- Turns a ring magnet round the closed plastic cup of a pump, at about 3,440 rpm, in a dry room.
- Datum: the motor shaft's shoulder. In front of it the shaft is 10 mm in diameter for 13.5 mm, with a 3 × 3 × 10 mm key standing 1.2 mm proud and an M4 thread in its end.
- Magnet: ferrite, 0.38 T, eight poles on its bore, 58.84 mm outside, 32 mm long. Its front end belongs 63.5 mm from the datum, 1.5 mm behind a fixed wall. Its flux should close behind it.
- Torque: up to 1.1 N m, where the coupling slips.
- Room: 68 mm in diameter. Fixed screw heads, 23 to 31 mm from the axis, reach 6.6 mm in front of the datum. The cup's tip begins at 19.2 mm. An end screw with washer needs 3.8 mm.
- 4,000 a year.

The magnet needs iron behind it as well as a true seat, so the carrier is a cast-iron cup that does both. It is sand-cast, turned and broached. At 4,000 a year this saves cutting the deep cup from solid bar.

- **Wall 3.5 mm round the magnet:** half a pole is 11.6 mm wide outside. Even at the full 0.38 T the wall sees 11.6 × 0.38 / 3.5 = 1.26 T, which the iron can carry.
- **Magnet seat:** 59 mm bore, leaving 0.08 mm all round for adhesive. A shoulder at its inner end sets the magnet's depth.
- **Hub 14 mm long:** 0.5 mm longer than the shaft's nose, so the end washer clamps the hub against the shaft's shoulder. The screw head stays 1.4 mm clear of the cup.
- **Narrow hub behind, 20 mm across:** the 4.5 mm floor starts 9.5 mm from the datum and clears the fixed screw heads by 2.9 mm.
- **Keyway:** 1.1 N m at 5 mm radius is 220 N. Over 7 × 1.2 mm of key that is 26 MPa.

The model, in build123d:

```python
"""Magnet carrier."""

from build123d import *

BRACKET_AT, BRACKET_L = -12, 67  # each ..._AT is measured forward from a plane 11 mm in front of the shaft's shoulder
HOUSING_AT = BRACKET_AT + BRACKET_L
BACK_PAD = 1
DRIVE_D = 59
DRIVE_L = 32
DRIVE_GAP = 1.5
DRIVE_AT = HOUSING_AT - BACK_PAD - DRIVE_GAP - DRIVE_L
CARRIER_AT, CARRIER_D, CARRIER_HUB_D, CARRIER_HUB_L, CARRIER_FLOOR = -11, 66, 20, 14, 4.5
CARRIER_L = DRIVE_AT + DRIVE_L - CARRIER_AT
CARRIER_RELIEF = DRIVE_D - 2
NOSE_D = 10
KEY_W = 3
HUB_KEY_DEPTH = 1.4


def outline(*corners):
    """A face through corners (u, v) or (u, v, radius)."""
    with BuildSketch() as sketch:
        with BuildLine():
            Polyline([c[:2] for c in corners], close=True)
        make_face()
        for u, v, radius in (c for c in corners if len(c) == 3):
            fillet(sketch.vertices().sort_by_distance((u, v))[0], radius)
    return sketch.sketch


def turned(*corners):
    """A solid of revolution through corners (r, z) or (r, z, radius)."""
    with BuildPart() as solid:
        with BuildSketch(Plane.XZ):
            add(outline(*corners))
        revolve(axis=Axis.Z)
    return solid.part


back, seat = CARRIER_HUB_L - CARRIER_FLOOR, CARRIER_L - DRIVE_L
with BuildPart() as carrier:
    add(turned((0, 0), (CARRIER_HUB_D / 2, 0), (CARRIER_HUB_D / 2, back, 1), (CARRIER_D / 2, back), (CARRIER_D / 2, CARRIER_L),
               (DRIVE_D / 2 + 0.5, CARRIER_L), (DRIVE_D / 2, CARRIER_L - 0.5), (DRIVE_D / 2, seat), (CARRIER_RELIEF / 2, seat),
               (CARRIER_RELIEF / 2, CARRIER_HUB_L, 1), (0, CARRIER_HUB_L)))
    Hole(NOSE_D / 2)
    Box(NOSE_D / 2 + HUB_KEY_DEPTH, KEY_W, CARRIER_HUB_L, align=(Align.MIN, Align.CENTER, Align.MIN), mode=Mode.SUBTRACT)

result = carrier.part
```
